This is the top plate of a robot's torso frame. It ties two side plates together and carries the neck. 50 a year.

Datum: x backward, y sideways from the middle, top face at z = 0.
- Side plates: inner faces at y = ±64, reaching x = ±52. They have M4 clearance holes at x = ±44, z = −3.
- Neck tube: 64 mm diameter, reaching 3 mm into the plate at x = −10; the 58 mm drive inside it passes right through. The tube's flange lies on top, with four M3 holes on 71 mm at 45°.
- Shoulder drives: the ends of two barrels, 58 mm in diameter, reach in to y = ±54 at x = 0 and cut through the plate's level.
- The neck's cables, already fitted with plugs, pass through a grommet for a 24 x 13 mm slot, centred at x = 36 and long in y. The thickest is 6 mm.
- A cable clip hangs below at x = −42, y = −33, on an M3 screw.
- Neck torque: 20 Nm.

A flat plate does this job, so it is cut by laser from 6 mm 6061-T6, then drilled and tapped.

The thickness comes from the edges: each takes two M4 threads, 13 mm deep, and 6 mm leaves only 1 mm of metal above and below them. Thinner plate would need angle brackets. These threads want care.

The outline fills the space between the side plates, 104 x 128 mm. A notch in each side, 68 mm long and 12 deep, clears the shoulder drives by 2 mm.

The neck's hole is 64.3 mm, which leaves a 9.8 mm strip in front. The four flange screws are tapped straight through.

Cables with plugs on can't be threaded through a 24 x 13 mm slot. A 7 mm wide gap therefore joins the slot to the big hole: the plugs go through the hole, and the cables are then laid sideways into the slot.

The model, in build123d:

```python
"""Deck. Heights here count from the robot's hip pitch axis: the top face, z = 0 in the brief, lies at z = 322."""

import math
from typing import NamedTuple
from build123d import *

LEFT, RIGHT = -1, 1
SIDES = {LEFT: "left", RIGHT: "right"}
SHOULDER_Y = 150
NECK_X, NECK_Z = -10, 402
CAP = "ISO4762"
PITCH = {2: 0.4, 2.5: 0.45, 3: 0.5, 4: 0.7, 5: 0.8, 6: 1, 16: 1}


class Screws(NamedTuple):
    """A group of like screws. Each seat lies on the joint face, its z toward the head; grip is the length that is clamped."""
    standard: str
    d: float
    length: float
    grip: float
    seats: tuple

    def on(self, place):
        return self._replace(seats=tuple(place * seat for seat in self.seats))


def frame(at=(0, 0, 0), z=(0, 0, 1), x=None):
    return Plane(at, x_dir=x, z_dir=z).location


def bolt_circle(diameter, count, z=0, flip=False):
    return tuple(Rot(0, 0, 360 * (k + 0.5) / count) * Pos(diameter / 2, 0, z) * Rot(180 * flip, 0, 0) for k in range(count))


ARM_CABLE = 6
BRACKET_REACH = 38
TUBE_LENGTH = 42
TUBE_D = 64
TUBE_SCREWS = Screws(CAP, 3, 10, 4, bolt_circle(71, 4, -TUBE_LENGTH))
PLATE_T = 6
FRAME_X = 52
FRAME_OUT = SHOULDER_Y - BRACKET_REACH - TUBE_LENGTH
FRAME_IN = FRAME_OUT - PLATE_T
DECK_Z = NECK_Z - BRACKET_REACH - TUBE_LENGTH
NECK_DRIVE = frame((NECK_X, 0, NECK_Z - BRACKET_REACH), x=(-1, 0, 0))
DECK_SCREWS = Screws(CAP, 4, 16, PLATE_T, tuple(frame((x, side * FRAME_IN, DECK_Z - PLATE_T / 2), (0, side, 0)) for side in SIDES for x in (-44, 44)))
GROMMET_L = 24
GROMMET_W = 13
NECK_CABLE_R = 46
NECK_GROMMET = frame((NECK_X + NECK_CABLE_R, 0, DECK_Z - PLATE_T), (0, 0, -1), (0, 1, 0))
CLIP_SCREW = Screws(CAP, 3, 6, 2, (Pos(),))
DECK_CLIP = frame((-42, -33, DECK_Z - PLATE_T), (0, 0, -1), (1, 0, 0))
DECK_THREADS = (DECK_SCREWS, TUBE_SCREWS.on(NECK_DRIVE), CLIP_SCREW.on(DECK_CLIP))


def disc(diameter, z0, z1, *places, mode=Mode.ADD):
    with Locations(*[place * Pos(0, 0, (z0 + z1) / 2) for place in places or [Pos()]]):
        Cylinder(diameter / 2, abs(z1 - z0), mode=mode)


def bore(diameter, z0, z1, *places):
    disc(diameter, z0, z1, *places, mode=Mode.SUBTRACT)


def tapped_depth(screws):
    return math.ceil(screws.length - screws.grip + 4 * PITCH[screws.d])


def tapped_holes(screws, depth=None):
    bore(screws.d, 0, -(depth or tapped_depth(screws)), *screws.seats)


def straight_slot(plane, more=0.0):
    with BuildSketch(plane) as slot:
        SlotOverall(GROMMET_L + 2 * more, GROMMET_W + 2 * more)
    return slot.sketch


with BuildPart() as deck:
    with BuildSketch(Plane.XY.offset(DECK_Z)):
        Rectangle(2 * FRAME_X, 2 * FRAME_IN)
        with GridLocations(0, 2 * FRAME_IN, 1, 2):
            RectangleRounded(TUBE_D + 4, 24, 4, mode=Mode.SUBTRACT)  # the shoulder drives' ends
        with Locations((NECK_X, 0)):
            Circle(TUBE_D / 2 + 0.15, mode=Mode.SUBTRACT)
            Rectangle(NECK_CABLE_R, ARM_CABLE + 1, align=(Align.MIN, Align.CENTER), mode=Mode.SUBTRACT)  # the cables are laid into their slot through it
    extrude(amount=-PLATE_T)
    extrude(straight_slot(Plane(NECK_GROMMET)), -PLATE_T, mode=Mode.SUBTRACT)
    for screws in DECK_THREADS:
        tapped_holes(screws)

result = deck.part
```
